Beside the left load port of a wafer-handling cabinet, a strip of the front is still open. This part fills it and finishes the cabinet's corner. One per cabinet, 60 a year.

Measured from the outer face of the left side panel, the front skin and the floor:
- The port's edge is 67.5 mm to the right. Leave 2 to 3 mm, so that the port can be taken off forwards.
- A steel wall stands 30 mm behind the front skin and carries the part. It starts 1.5 mm from the panel's outer face and 110 mm above the floor.
- The side panel is 1.5 mm thick, and its raw front edge is 31 mm behind the skin. It should not show from the front.
- The skirt line is at 55 mm, and the header above starts at 1,387 mm.
- It carries nothing, but people and trolleys knock against it.

The strip is 30 mm deep and does no work beyond closing the front and taking knocks, so a hollow section is enough. Steel tube of 65 × 30 mm with a 2 mm wall weighs about 3.7 kg at this length; a solid bar would weigh 20 kg.

The 30 mm depth brings its face level with the front skin when its back lies on the wall. Its width of 65 mm starts at the side panel's outer face and leaves 2.5 mm to the port. That puts it 1.5 mm beyond the wall's edge, just enough to cover the panel's raw edge.

It is 1,329 mm long, from the skirt line to 3 mm under the header, and its lowest 55 mm hang below the wall. S235 is chosen because it welds to the steel wall, so no screw heads show on the front. The tube is sawn square, has no holes, and is powder coated with the frame.

CAD program (CadQuery, mm):

```python
"""Left stile, upright. The origin is the middle of its section at its lower end:
32.5 mm from the side panel's outer face, 15 mm behind the front skin and 55 mm above the floor."""

import cadquery as cq

SKIRT = 55
SKIN = 30  # SKIN: from the front skin to the port wall
PORT_TOP = 1384

w, h, wall, length = 65, SKIN, 2, PORT_TOP - SKIRT

bore = (
    cq.Workplane("XY")
    .rect(w - 2 * wall, h - 2 * wall)
    .extrude(length)
    .edges("|Z")
    .fillet(0.5 * wall)
)

result = (
    cq.Workplane("XY")
    .rect(w, h)
    .extrude(length)
    .edges("|Z")
    .fillet(1.5 * wall)
    .cut(bore)
)
```
